Under each motor of a spraying drone hangs a rubber sleeve, and in it we need a stem that carries the spray nozzle and feeds it.

Measure down from the stem's top. The sleeve grips the upper 30 mm; its bore is 17.4 mm when relaxed, and an ear clamp 7 mm wide tightens it round the stem from 21 to 28 mm. The nozzle screws into the foot with a G1/8 male thread 6 mm long and weighs 55 g. The hose arrives level from one side, in a fitting with the same thread and a 14 mm hexagon, sealed by an O-ring on its face. The stem may be up to 80 mm long. It passes 0.57 L/min at 2.8 bar, and the pump can reach 10 bar. Crop chemicals run through it, and branches hit it. 1,600 a year.

Standard 18 mm bright bar is 0.6 mm larger than the sleeve's bore, so it grips without any turning of the outside. The bar is cut to 62 mm, faced and chamfered.

The side port sits 41 mm down. Its milled flat runs from 32 to 50 mm, clear of the rubber, and gives the O-ring a level seat with room for the hexagon along the stem. Across the stem the flat is only 13.4 mm wide: the hexagon overhangs it by 0.3 to 1.4 mm on each side, depending on where it stops, and the squeezed O-ring must stay within 13 mm outside. The foot has the second G1/8 port. Drilled with its point it is 13 mm deep, and 3 mm of metal remains before the side thread.

A 5 mm passage joins the two. At 0.57 L/min the liquid moves at 0.5 m/s, so it loses next to no pressure. The hose fitting's thread ends at the stem's axis and covers half of the passage's mouth; there the liquid reaches 1 m/s, which costs about 0.01 bar. The upper half stays solid, which the sleeve can squeeze as hard as it likes. 6061 takes knocks better than plastic, and anodising protects it from sprays between about pH 4 and 8.5. Copper fungicides pit the metal under any scratch, so the stem must be rinsed with clean water after each day's spraying. Strong alkalis such as lime sulphur, at about pH 11, dissolve that film while they are being sprayed, and rinsing afterwards comes too late. For them the stem as drawn won't do: it must be made of 316 stainless steel, which adds about 70 g.

CAD program (CadQuery, mm):

```python
"""Nozzle rod. It stands upright with its top at z = -18; z = 0 is the top of the rubber sleeve. The side port faces +x."""

import cadquery as cq

HANGER_LENGTH = 48
HANGER_GRIP = 30
ROD_D, ROD_LENGTH, ROD_PORT, ROD_FLAT, ROD_FLAT_LENGTH, ROD_PORT_DEPTH = 18, 62, 41, 6, 18, 10.5
G18 = 9.73
G18_DRILL = 8.8
G18_DEPTH = 7.5
ROD_TOP = HANGER_GRIP - HANGER_LENGTH

ROD_FOOT, ROD_PORT_Z, ROD_PASSAGE = ROD_TOP - ROD_LENGTH, ROD_TOP - ROD_PORT, 5


def pipe_port():
    """A G1/8 hole, its mouth at the origin."""
    r = G18_DRILL / 2
    return (
        cq.Workplane("XZ")
        .polyline([
            (0, 0),
            (G18 / 2, 0),
            (G18 / 2, -G18_DEPTH),
            (r, -G18_DEPTH),
            (r, -ROD_PORT_DEPTH),
            (0, -ROD_PORT_DEPTH - 0.6 * r),
        ])
        .close()
        .revolve(360, (0, 0, 0), (0, 1, 0))
    )


side_port = pipe_port().rotate((0, 0, 0), (0, 1, 0), 90).translate((ROD_FLAT, 0, ROD_PORT_Z))
foot_port = pipe_port().rotate((0, 0, 0), (1, 0, 0), 180).translate((0, 0, ROD_FOOT))
passage = (
    cq.Workplane("XY", origin=(0, 0, ROD_FOOT))
    .circle(ROD_PASSAGE / 2)
    .extrude(ROD_PORT_Z - ROD_FOOT)
)
flat = cq.Workplane("XY", origin=(ROD_FLAT + ROD_D / 2, 0, ROD_PORT_Z)).box(ROD_D, ROD_D, ROD_FLAT_LENGTH)

stem = (
    cq.Workplane("XY", origin=(0, 0, ROD_FOOT))
    .circle(ROD_D / 2)
    .extrude(ROD_LENGTH)
    .faces("<Z or >Z")
    .edges()
    .chamfer(0.5)
    .cut(flat)
    .cut(side_port)
    .cut(foot_port)
    .cut(passage)
)

result = stem
```
